Design the shaft of a driven friction roller, 4 a year.

Datum: the inner side of the front bearing; plus is towards the roller.
- Front bearing 12 × 24 × 6 mm, from −6 to 0 mm. Its inner ring is fixed on the shaft, and its outer ring may slide.
- Rear bearing 10 × 26 × 8 mm, from 184 to 192 mm. It locates the shaft and is clamped by a washer and an M5 screw.
- Drive: a sleeve with a 12 mm bore ends at −7 mm. Its end has a cross slot 4.2 mm wide and 8 mm deep. It may pass torque only, no side load.
- Two roller hubs with 14 mm bores, at 56 to 98 and 135 to 177 mm. The first has a 4 mm cross hole at 61 mm and takes the torque.

The roller's load is 358 N, centred 116 mm from the datum. Torque peaks at 15 N m.

The steps follow the bearings. A 14 mm body, 184 mm long, gives both of them a shoulder and fits the hubs directly. The front seat is 12 mm with a light press. The rear seat is 10 mm and stops 0.5 mm short of the bearing's face, so the washer clamps the ring and not the shaft.

Beyond the front bearing an 11 mm stub enters the sleeve with 0.5 mm of play all round. A 4 mm cross pin at −10.5 mm lies in the slot, so only torque passes. It must be a solid dowel, 4 m6 × 20 mm, in a hole reamed to 4 H7. A slotted spring pin measures 4.4 to 4.6 mm before it is driven in, and its free ends would spread and jam in the 4.2 mm slot. A second cross hole at 61 mm pins the hub.

The stub is the weak place. Less its pin hole, it has about 180 mm³ in torsion: 15,000 / 180 = 83 MPa. Bending is worst at the hub's pin hole: 8.6 N m / 139 mm³ = 62 MPa.

It is turned from quenched and tempered 42CrMo4, the bearing seats are ground, and the rest is zinc plated.

The model, in build123d:

```python
"""Roller shaft."""

from build123d import *

PITCH = {3: 0.5, 4: 0.7, 5: 0.8, 6: 1, 8: 1.25, 10: 1.5}
LEAD_IN = 0.5
PRESS = 0.01  # m5 in a bearing's bore
B6000 = (10, 26, 8)
B6901 = (12, 24, 6)
GUIDE_Y = -106
BUSH_H = 21
SADDLE_T = 5
HEAD_T = 8
HEAD_IN = GUIDE_Y - BUSH_H - SADDLE_T
HEAD_OUT = HEAD_IN - HEAD_T
HEAD_BACK = 80
ROLLER_Y = -48
ROLLER_L = 105
RECESS_DEEP = 14
HUB_PIN_Z = 17
HUB_Y = (ROLLER_Y + RECESS_DEEP, ROLLER_Y + ROLLER_L - RECESS_DEEP)
ADAPTOR_L = 16
BOSS_SEAT = 3
GEAR_Y = HEAD_OUT - ADAPTOR_L
SLEEVE_L = 34
CROSS_PIN_D = 4
DRIVE_PIN_Z = -10.5
SHAFT_D, SHAFT_STUB_D, SHAFT_STUB_L, SHAFT_TAP = 14, 11, 9.5, 12
SLEEVE_Y = GEAR_Y + BOSS_SEAT
SHAFT_SHOULDER = SLEEVE_Y + SLEEVE_L + 1 + B6901[2]
SHAFT_BODY_L = HEAD_BACK - B6000[2] - SHAFT_SHOULDER
SHAFT_ENDS = (-B6901[2] - SHAFT_STUB_L, SHAFT_BODY_L + B6000[2] - 0.5)
SHAFT_PINS = (DRIVE_PIN_Z, HUB_Y[0] - HUB_PIN_Z - SHAFT_SHOULDER)
UP, DOWN, OUT, IN, BACK, FRONT = (Vector(v) for v in ((0, 0, 1), (0, 0, -1), (1, 0, 0), (-1, 0, 0), (0, 1, 0), (0, -1, 0)))
STANDING = (Align.CENTER, Align.CENTER, Align.MIN)


def disc(d, z0, z1, mode=Mode.ADD, at=((0, 0),)):
    with Locations(*[(x, y, min(z0, z1)) for x, y in at]):
        Cylinder(d / 2, abs(z1 - z0), align=STANDING, mode=mode)


def core(size):
    return {8: 6.8}.get(size, size - PITCH[size])


def core_depth(size, deep):
    return deep + 3 * PITCH[size]


def tapped(points, normal, size, deep):
    """Blind threads in a face that looks along normal."""
    with Locations(*[Plane(point, z_dir=normal) for point in points]):
        Hole(size / 2, deep)
        Hole(core(size) / 2, core_depth(size, deep))


def cross_holes(d, heights):
    """Holes right through a round piece, along x."""
    with Locations(*[Plane((0, 0, z), z_dir=OUT) for z in heights]):
        Hole(d / 2)


def rim(part, d, z):
    return part.edges().filter_by(GeomType.CIRCLE).filter_by(lambda e: abs(e.radius - d / 2) < 0.001 and (e.arc_center - Vector(0, 0, z)).length < 0.001)


with BuildPart() as shaft:
    disc(SHAFT_D, 0, SHAFT_BODY_L)
    disc(B6000[0], SHAFT_BODY_L, SHAFT_ENDS[1])  # seat of the bearing 6000
    disc(B6901[0] + PRESS, -B6901[2], 0)  # seat of the bearing 6901
    disc(SHAFT_STUB_D, SHAFT_ENDS[0], 0)
    chamfer(rim(shaft, SHAFT_STUB_D, SHAFT_ENDS[0]) + rim(shaft, B6000[0], SHAFT_ENDS[1]), LEAD_IN)
    with Locations((0, 0, -B6901[2] - LEAD_IN)):
        Cone(SHAFT_STUB_D / 2, (B6901[0] + PRESS) / 2, LEAD_IN, align=STANDING)
    tapped([(0, 0, SHAFT_ENDS[1])], UP, 5, SHAFT_TAP)
    cross_holes(CROSS_PIN_D, SHAFT_PINS)

result = shaft.part
```
